We need the board that splits battery power to the six arms of a spraying drone, 500 a year. It sits on a bottom cover and enters the body with it, through a hexagonal opening 116 mm across flats with 8 mm corner radii. The flats face the arms, at 0, 60, 120° and so on.

Take the opening's centre as datum. The cover has four posts for 2.9 mm screws at x ±14, y ±47. The two main leads come up at x ±26, y 0; each is 5.7 mm across its bare strands. Bundles of small leads come through 14 mm gland bores at x 0, y ±22 and carry on upward. The board also feeds four small leads, each through a fuse, which end on its top face: the electronics' power module (0.5 A) at x 19, y 17, the pump (1.4 A) at x -19, y 17, and two spares at x ±16, y -19. Each arm has a two-pole plug with pins 7.2 mm apart that need 4.5 mm holes. Expect 50.4 V, 242 A in total and 40 A per arm for short bursts. The well is closed, but may get damp.

The board has to pass the opening and bring 242 A to six plugs by short paths. It is an etched FR4 board, 2 mm thick, so the plugs and main leads solder straight into it and, with heavy copper, no busbars are needed.

The outline is a hexagon 106 mm across flats, which leaves 5 mm a side in the 116 mm opening. The six plugs stand on a 40 mm radius, one facing each arm, with their pins side by side along the flat. That leaves 9.1 mm between the edge of a main lead's hole and the nearest pin hole, room for wide copper and for insulation between the poles. The main leads enter 6.2 mm holes directly above their entries. Holes of 5.7 mm would leave no clearance round the 5.7 mm strands, nor room for solder; 6.2 mm, measured after plating, leaves 0.25 mm all round. Two 14 mm holes let the small bundles pass straight through. The four fused leads need no holes: they and their fuses solder to pads on the top face. Four 3.2 mm holes take the mounting screws.

At each plug only 2.7 mm lies between the two poles' holes, and less between their copper rings, so damp on the bare joints could short the battery. Both faces therefore get a conformal coating, kept out of the plugs' contacts. It goes on after the plugs, leads and fuses are soldered, and before the board is screwed to the cover, where its underside is out of reach.

CAD program (FreeCAD, mm):

```python
"""Distribution board. Both faces get a conformal coating after soldering, against damp."""

import math
import FreeCAD as App
import Part
from FreeCAD import Vector

ARMS = 6
ARM_PITCH = 360 / ARMS
BOARD_SCREWS = [(x, y) for x in (-14, 14) for y in (-47, 47)]
BOARD_R = 53
BOARD_T = 2
PLUG_R = 40
PLUG_PINS = 7.2
LEAD_D = 5.7
LEAD_PLAY = 0.5  # of a main lead's bare strands in their hole after plating, for entry and solder
LEAD_HOLES = [(-26, 0), (26, 0), (0, -22), (0, 22)]
BOARD_WAY_D = 14


def polar(radius, angle):
    return radius * math.cos(math.radians(angle)), radius * math.sin(math.radians(angle))


def spun(points, angle):
    turn = App.Rotation(Vector(0, 0, 1), angle)
    return [tuple(turn.multVec(Vector(x, y, 0)))[:2] for x, y in points]


def prism(points, start, end):
    """Extrudes an outline from start to end."""
    ring = [Vector(x, y, start) for x, y in points]
    return Part.Face(Part.makePolygon(ring + ring[:1])).extrude(Vector(0, 0, end - start))


def holes(shape, spots, d, start, end):
    return shape.cut([Part.makeCylinder(d / 2, end - start, Vector(x, y, start)) for x, y in spots])


def hexagon(apothem):
    return [polar(apothem / math.cos(math.pi / 6), 30 + 60 * k) for k in range(6)]


ARM_ANGLES = [ARM_PITCH * k for k in range(ARMS)]

board = prism(hexagon(BOARD_R), 0, BOARD_T)
board = holes(board, BOARD_SCREWS, 3.2, 0, BOARD_T)
board = holes(board, LEAD_HOLES[2:], BOARD_WAY_D, 0, BOARD_T)
board = holes(board, LEAD_HOLES[:2], LEAD_D + LEAD_PLAY, 0, BOARD_T)
board = holes(board, [pin for a in ARM_ANGLES for pin in spun([(PLUG_R, -PLUG_PINS / 2), (PLUG_R, PLUG_PINS / 2)], a)], 4.5, 0, BOARD_T)

result = board
Part.show(result)
```
